With a load aboard, our catamaran's bows stand only about 24 mm out of the water, less when it backs up hard. Design a guard for the front of each hull that turns the bow wave aside before it runs along the deck.

It's bonded on the flat hull top. Measured aft from the stem, the hull is 12 mm wide at the stem, 44 at 85 mm and 76 at 170 mm. A mounting rail's nose begins 231 mm aft of the stem, on the centreline; stay clear of it. Spray that does get inside must be able to run out again. Loads are water and the occasional nudge against a buoy. Four a year, outdoors all season.

An open V does this job: two thin walls that meet ahead of the stem, flare outward and leave the back open, so water inside runs off aft.

The foot follows the hull's edge just inboard and is 171 mm long, which leaves 60 mm to the rail's nose. The walls rise 42 mm, and the point leans 25 mm ahead of the stem. At the top the V is about 105 mm across where it ends, much wider than the hull there, so the wave is thrown outward. The aft edges slope forward as they rise.

It's printed in PETG, standing on its foot. The walls lean only about 30 degrees from upright, so they need no support. They are about 3 mm thick over most of their length, measured level, and thicker toward the point. At the bottom a flange 2 mm thick turns inward to give the glue some width, and the floor inside it is left open.

CAD program (FreeCAD, mm):

```python
"""Deflector. x runs aft, with the stem at x = 25; the hull top is z = 0."""

import FreeCAD as App
import Part
from FreeCAD import Vector

UP = Vector(0, 0, 1)
stem_x = 25
deflector_h, deflector_wall, deflector_foot = 42, 2.5, 8
deflector_top = [(0, 1.5), (80, 34), (205, 56)]
deflector_bottom = [(stem_x, 4.5), (110, 21.5), (205, 39)]
deflector_top_end, deflector_end = 165, 196


def deflector_plan(rows, z, inset=0):
    """A pointed outline with two arcs for sides; inset, its point moves aft."""
    (x0, y0), (x1, y1), (x2, y2) = rows
    point = (x0 + inset * (x1 - x0) / (y1 - y0) * 0.8, 0.8 if inset else y0)
    a, b = (
        [
            Vector(point[0], way * point[1], z),
            Vector(x1 + inset, way * (y1 - 0.8 * inset), z),
            Vector(x2 + inset, way * (y2 - 0.85 * inset), z),
        ]
        for way in (1, -1)
    )
    return Part.Wire([
        Part.Arc(a[0], a[1], a[2]).toShape(),
        Part.LineSegment(a[2], b[2]).toShape(),
        Part.Arc(b[2], b[1], b[0]).toShape(),
        Part.LineSegment(b[0], a[0]).toShape(),
    ])


deflector = Part.makeLoft(
    [deflector_plan(deflector_bottom, 0), deflector_plan(deflector_top, deflector_h)], True, True)
inside = Part.makeLoft(
    [deflector_plan(deflector_bottom, 2, deflector_wall),
     deflector_plan(deflector_top, deflector_h + 0.5, deflector_wall)], True, True)
deflector = deflector.cut(inside)

foot_opening = Part.Face(deflector_plan(deflector_bottom, 0, deflector_foot)).extrude(UP * 3)
deflector = deflector.cut(foot_opening)

aft_points = [(deflector_end, -1), (deflector_end, 4), (deflector_top_end - 1, deflector_h + 1),
              (230, deflector_h + 1), (230, -1)]
aft_outline = Part.makePolygon([Vector(x, -70, z) for x, z in aft_points + aft_points[:1]])
deflector = deflector.cut(Part.Face(aft_outline).extrude(Vector(0, 140, 0)))

result = deflector
Part.show(result)
```
